In a painting robot's forearm, this shaft takes 25 N m, 44 N m at peak, from a drive tube to the wrist's roll gear. It turns both ways at 260 rpm. Distances are from the forearm's front face, forward positive.

- Drive hub: spline JIS D 2001 16 × 30 × 0.5, from −86.5 to −56.5.
- Lip seal: 17 mm shaft, −54 to −47.
- Two NJ 204 roller bearings, 20 mm bore: −44 to −30 and −14 to 0.
- Ring gear: 78 teeth, module 2, from 38 to 54, on a 96 mm centre distance.
- A sprung gear leaf, 3.5 mm wide with a 4.7 mm hub and 14 mm bore, shares the ring gear to remove play. Its springs push against a 4 mm pin in this shaft, 11 mm off centre, and a washer with an M5 screw holds them.

The gear runs in grease. 400 a year.

The centre distance fixes 18 teeth. I make pinion and shaft one piece, which leaves no joint to loosen under reversing torque. It is turned from tempered 42CrMo4; spline and teeth are hobbed, teeth and seats hardened, and the seats ground in one holding so that they run true together.

Diameters fall from the pinion to the tail: 26, 20, 17 and 15.9 mm. Bearings and seal therefore go on from the spline end, and a groove behind the bearings takes a circlip.

The pinion overhangs. At 44 N m the tooth force is 44 / 0.018 = 2.4 kN, or 2.6 kN with its radial part. Acting 51 mm from the front bearing's centre, it bends the 20 mm seat to about 170 MPa, which tempered steel bears. The 14 mm neck beside the spline sees 82 MPa in torsion.

The teeth are 12.5 mm wide, which leaves the rest of the ring gear to the leaf. A 13.97 mm stub carries it, with an M5 thread in its end. The reamed hole for the pin is beside the stub, in the pinion's front face.

The model, in FreeCAD:

```python
"""Roll pinion shaft."""

import FreeCAD as App
import Part
from FreeCAD import Vector
from math import acos, cos, degrees, pi, radians, sin, tan

PITCH = {3: 0.5, 4: 0.7, 5: 0.8, 6: 1, 8: 1.25, 10: 1.5, 12: 1.75, 16: 2}  # ISO 261 coarse
LEAD_IN = 0.5
FOREARM_END_T = 56
MODULE = 2
WRIST_PINION_TEETH = 18
WRIST_BACKLASH = 0.04
RING_Z = {"roll": 38, "bend": 20, "twist": 2}
SPLINE_D, SPLINE_MODULE, SPLINE_TEETH, SPLINE_ANGLE, SPLINE_SHIFT, SPLINE_PLAY, SPLINE_L = 16, 0.5, 30, 20, 0.8, 0.02, 16
TAIL_Z, TAIL_NECK_D, PINION_BODY_D, STUB_D = -85, 14, 26, 14
PINION_BEARINGS_Z = (-44, -14)
PINION_SEAT_D = 20.01
PINION_SEAL, PINION_SEAL_Z = (17, 35, 7), -47  # its lip faces the spline end, to hold the air with which the forearm is purged
CIRCLIP_D = 19
CIRCLIP_T = 1.2
PINION_W, LEAF_W, LEAF_HUB_L, LEAF_PLAY = 12.5, 3.5, 4.7, 0.05
SPRING_PIN_D = 4
SPRING_PIN_R = 11
SPRING_PIN_ANGLE = 20
Z_AXIS = Vector(0, 0, 1)


def polar(r, angle, z=0):
    return Vector(r * cos(radians(angle)), r * sin(radians(angle)), z)


def reaming_stock(d):
    return 0.2 if d <= 13 else 0.5


def cut_section(kind, d, depth):
    """Half the section of what a cut takes away, as (radius, depth)."""
    r, point = d / 2, 1 / tan(radians(59))
    core, more = (r - PITCH[d] / 2, 2.5 * PITCH[d]) if kind == "tap" else (r - reaming_stock(d) / 2, 1)
    return [(0, -0.5), (r, -0.5), (r, depth), (core, depth), (core, depth + more), (0, depth + more + core * point)]


def revolved(points):
    """Solid of revolution about z from the corners (radius, z) of half its section."""
    corners = [Vector(r, 0, z) for r, z in points]
    half = Part.Face(Part.makePolygon(corners + corners[:1]))
    return half.revolve(Vector(0, 0, 0), Z_AXIS, 360)


def hole(kind, at, d, top, bottom):
    """Tool for a tapped or reamed hole that goes down from top."""
    tool = revolved([(r, top - depth) for r, depth in cut_section(kind, d, top - bottom)])
    return tool.translated(at)


def steps(z, *sizes):
    """Corners of a stepped line that starts at z; each size is (diameter, z at which it ends)."""
    starts = [z, *(end for _, end in sizes)]
    return [p for start, (d, end) in zip(starts, sizes) for p in ((d, start), (d, end))]


def chamfered(line):
    """A turned line as (radius, z), with a lead-in on each square outer corner."""
    points = [complex(d / 2, z) for d, z in line]
    points, out = [points[0] - 2, *points, points[-1] - 2], []
    for a, b, c in zip(points, points[1:], points[2:]):
        u, v, size = (b - a) / abs(b - a), (c - b) / abs(c - b), min(LEAD_IN, abs(b - a) / 3, abs(c - b) / 3)
        out += [b - u * size, b + v * size] if (v / u).imag > 0.99 else [b]
    return [(p.real, p.imag) for p in out]


def turn(outside, necks):
    """A turned body."""
    outside = chamfered(outside)
    body = revolved([(0, outside[0][1]), *outside, (0, outside[-1][1])])
    for d, z0, z1 in necks:
        base = Vector(0, 0, z0)
        ring = Part.makeCylinder(d, z1 - z0, base).cut(Part.makeCylinder(d / 2, z1 - z0, base))
        body = body.cut(ring)
    return body


def half_tooth(module, teeth, r, backlash, angle=20):
    """Half the angle that an involute tooth fills at radius r."""
    involute = lambda a: tan(a) - a
    base = module * teeth / 2 * cos(radians(angle))
    return (pi * module / 2 - backlash) / (module * teeth) + involute(radians(angle)) - involute(acos(min(base / r, 1)))


def cut_teeth(body, teeth, z0, z1, backlash):
    """Cuts spur teeth into the body; one stands on x."""
    pitch_r = MODULE * teeth / 2
    root, tip = pitch_r - 1.25 * MODULE, pitch_r + MODULE + 0.1
    low = max(root, pitch_r * cos(radians(20)))
    flank = [(r, pi / teeth - half_tooth(MODULE, teeth, r, backlash)) for r in (low, 0.6 * low + 0.4 * tip, tip)]
    at = lambda r, a: Vector(r * cos(pi / teeth + a), r * sin(pi / teeth + a), z0)
    left = [at(r, a) for r, a in flank]
    right = [at(r, -a) for r, a in flank]
    root_a = flank[0][1]
    gap = Part.Wire([
        Part.Arc(*left).toShape(),
        *Part.makePolygon([left[2], at(tip + 1, 0), right[2]]).Edges,
        Part.Arc(*right[::-1]).toShape(),
        *Part.makePolygon([right[0], at(root, -root_a), at(root, root_a), left[0]]).Edges,
    ])
    tool = Part.Face(gap).extrude(Vector(0, 0, z1 - z0))
    return body.cut([tool.rotated(Vector(0, 0, 0), Z_AXIS, 360 * k / teeth) for k in range(teeth)])


def tip_d(teeth):
    return MODULE * (teeth + 2)


SPLINE_TIP_D = SPLINE_D - 0.2 * SPLINE_MODULE


def spline_outline(z):
    """Corners of the splined shaft; a tooth stands on x."""
    thinner = SPLINE_PLAY - 2 * SPLINE_SHIFT * SPLINE_MODULE * tan(radians(SPLINE_ANGLE))
    radii = [SPLINE_MODULE * (SPLINE_TEETH / 2 + SPLINE_SHIFT - 1.25), SPLINE_D / 2 - SPLINE_MODULE, SPLINE_D / 2]
    flank = [(r, degrees(half_tooth(SPLINE_MODULE, SPLINE_TEETH, r, thinner, SPLINE_ANGLE))) for r in radii]
    tooth = [(r, -angle) for r, angle in flank] + flank[::-1]
    return [polar(r, 360 * k / SPLINE_TEETH + angle, z) for k in range(SPLINE_TEETH) for r, angle in tooth]


def cut_spline(body, z0, z1):
    outline = spline_outline(z0)
    spline = Part.Face(Part.makePolygon(outline + outline[:1])).extrude(Vector(0, 0, z1 - z0))
    waste = Part.makeCylinder(SPLINE_D / 2 + 0.2, z1 - z0, Vector(0, 0, z0)).cut(spline)
    return body.cut(waste)


STUB_L = PINION_W + LEAF_W + LEAF_HUB_L + 4 * LEAF_PLAY
CIRCLIP_Z, PINS_TOP = PINION_BEARINGS_Z[0] - CIRCLIP_T, STUB_L - 0.3
PINION_TIP_D = tip_d(WRIST_PINION_TEETH)


def pinion_shaft(axis):
    """Spline, the seal's track, the bearings' seat, the pinion and the leaf's stub are one piece."""
    z = RING_Z[axis]
    seats = (SPLINE_TIP_D, -FOREARM_END_T), (PINION_SEAL[0], PINION_SEAL_Z), (PINION_SEAT_D, 0)
    outside = steps(TAIL_Z, *seats, (PINION_BODY_D, z), (PINION_TIP_D, z + PINION_W), (STUB_D - 0.03, z + STUB_L))
    outside[2] = PINION_SEAL[0], 1.5 - FOREARM_END_T  # a cone leads the seal's lip onto its track
    return turn(outside, necks=[(TAIL_NECK_D, TAIL_Z + SPLINE_L, -FOREARM_END_T), (CIRCLIP_D, CIRCLIP_Z - 0.1, PINION_BEARINGS_Z[0])])


def pinion_shaft_cuts(axis):
    gear = Vector(0, 0, RING_Z[axis])
    pinion_pin = polar(SPRING_PIN_R, 180 - SPRING_PIN_ANGLE, RING_Z[axis])
    return [hole("tap", gear, 5, STUB_L, STUB_L - 12), hole("ream", pinion_pin, SPRING_PIN_D, PINION_W, PINS_TOP - 16)]


axis = "roll"

shaft = pinion_shaft(axis)
shaft = shaft.cut(pinion_shaft_cuts(axis))
shaft = cut_spline(shaft, TAIL_Z, TAIL_Z + SPLINE_L)
shaft = cut_teeth(shaft, WRIST_PINION_TEETH, RING_Z[axis], RING_Z[axis] + PINION_W, WRIST_BACKLASH)

result = shaft.removeSplitter()
Part.show(result)
```
